- Turns with the pan servo of a small camera head and carries the tilting camera hood.
- Datum: pan axis, at the underside of the pan arm's hub.
- Pan arm: hub 7 across and 1.5 deep below the arm; M2 holes 13.5 ahead of the axis and 13.5 behind.
- Tilt axis: level, 10 ahead, 24.5 up.
- Tilt servo on the right: lugs' inner face 8 from the pan axis, case 23 x 12 reaching 16 inward, its middle 5.5 from the output. Lug holes 28 apart, for M2 screws with nuts.
- On the left the hood's cheek turns on a bush, clamped by an M3 screw. A 2 mm washer lies between; the cheek's inner face is 21 from the pan axis.
- Loads: a 35 g head, and 0.2 N m if a servo stalls.
- 500 a year.

The part is a U: a base under the pan arm and one wall for each end of the tilt axis. At 35 g and 0.2 N m, 1.5 mm aluminium 5052-H32 is stiff enough. It is laser-cut, folded twice and anodised.

The pan arm lies on the base, with its hub in a 7.5 mm hole. The base ends 12 mm behind the axis, so a small tail carries the arm's rear screw at 13.5.

The right wall holds the tilt servo in a 23.6 x 12.6 seat, slanted 45° down to the rear. Upright, the lower screw would sit 5 mm above the underside. Its 4 mm nut would then touch the fold's radius, which ends at 3, and no spanner would fit.

The left wall stands 18.5 mm out, which leaves the washer 0.5 mm free. Its hole is 3.6 for an M3 screw, so the bush can be lined up with the servo before it is clamped. Holes near the folds are drilled afterwards.

CAD program (CadQuery, mm):

```python
"""Camera yoke. Stands on the pan axis; the right wall carries the tilt servo, the left one the pivot."""

from math import cos, radians, sin
import cadquery as cq

T = BEND_R = 1.5  # every bend has an inside radius of one thickness
CORNER = T + BEND_R
M2_CLEAR = 2.2
SETTING_CLEAR = 3.6
HUB_HOLE = 7.5
DECK_Z = 60.5
PAN_X, TILT_X, TILT_Z = -69, -79, 99.5
MICRO_L = 23
MICRO_W = 12
MICRO_OFFSET = 5.5
MICRO_HOLES = 28
MICRO_SEAT, MICRO_PLAY = 13, 0.6
ARM_HUB = 7
ARM_REACH = 13.5
PAN_ARM_SCREWS = (-ARM_REACH, ARM_REACH)
YOKE_FRONT, YOKE_REAR, YOKE_R, YOKE_LEFT, YOKE_SHOULDER, TILT_SERVO_SLANT = -18, 12, 12, 18.5, 17, 45
HOOD_W = 22.5
DECK_TOP = DECK_Z + T
YOKE_Z = DECK_TOP + MICRO_SEAT
YOKE_RIGHT = HOOD_W - T - MICRO_SEAT


def polar(length, angle, start=(0, 0)):
    return start[0] + length * cos(radians(angle)), start[1] + length * sin(radians(angle))


PIVOT = (TILT_X - PAN_X, TILT_Z - YOKE_Z)

right, left = YOKE_RIGHT - CORNER, CORNER - YOKE_LEFT

# floor with both bends
yoke = (
    cq.Workplane("YZ", origin=(YOKE_FRONT, 0, 0))
    .moveTo(left, 0)
    .lineTo(right, 0)
    .threePointArc(polar(CORNER, -45, (right, CORNER)), (YOKE_RIGHT, CORNER))
    .lineTo(YOKE_RIGHT - T, CORNER)
    .threePointArc(polar(BEND_R, -45, (right, CORNER)), (right, T))
    .lineTo(left, T)
    .threePointArc(polar(BEND_R, -135, (left, CORNER)), (T - YOKE_LEFT, CORNER))
    .lineTo(-YOKE_LEFT, CORNER)
    .threePointArc(polar(CORNER, -135, (left, CORNER)), (left, 0))
    .close()
    .extrude(YOKE_REAR - YOKE_FRONT)
)

# tail under the arm's rear screw
tail = (
    cq.Workplane("XY")
    .center(ARM_REACH - 1, 0)
    .rect(10, ARM_HUB)
    .extrude(T)
    .edges("|Z")
    .fillet(2)
)
yoke = (
    yoke.union(tail)
    .faces("<Z")
    .workplane(origin=(0, 0, 0))
    .hole(HUB_HOLE)
    .pushPoints([(reach, 0) for reach in PAN_ARM_SCREWS])
    .hole(M2_CLEAR)
)

# right wall, with the seat of the tilt servo
foot = [(YOKE_FRONT, CORNER), (YOKE_REAR, CORNER)]
right_profile = (
    cq.Sketch()
    .polygon([*foot, (YOKE_REAR, YOKE_SHOULDER), polar(YOKE_R, 55, PIVOT), polar(YOKE_R, 190, PIVOT), foot[0]])
    .vertices(">X and (not <Y)")
    .fillet(2)
    .reset()
    .push([PIVOT])
    .circle(YOKE_R)
    .clean()
    .reset()
)
right_wall = cq.Workplane("XZ", origin=(0, YOKE_RIGHT, 0)).placeSketch(right_profile).extrude(T)

servo = cq.Workplane("XZ", origin=(PIVOT[0], YOKE_RIGHT, PIVOT[1])).transformed(rotate=(0, 0, -TILT_SERVO_SLANT))
case = (
    servo.center(MICRO_OFFSET, 0)
    .rect(MICRO_L + MICRO_PLAY, MICRO_W + MICRO_PLAY)
    .extrude(T)
    .edges("|Y")
    .fillet(0.8)
)
screws = (
    servo.pushPoints([(MICRO_OFFSET + side * MICRO_HOLES / 2, 0) for side in (-1, 1)])
    .circle(M2_CLEAR / 2)
    .extrude(T)
)
right_wall = right_wall.cut(case).cut(screws)

# left wall
left_profile = (
    cq.Sketch()
    .polygon([*foot, polar(YOKE_R, 30, PIVOT), polar(YOKE_R, 190, PIVOT), foot[0]])
    .push([PIVOT])
    .circle(YOKE_R)
    .clean()
    .reset()
    .push([PIVOT])
    .circle(SETTING_CLEAR / 2, mode="s")  # the bush is set in line with the servo, then clamped
    .reset()
)
left_wall = cq.Workplane("XZ", origin=(0, T - YOKE_LEFT, 0)).placeSketch(left_profile).extrude(T)

result = yoke.union(right_wall).union(left_wall)
```
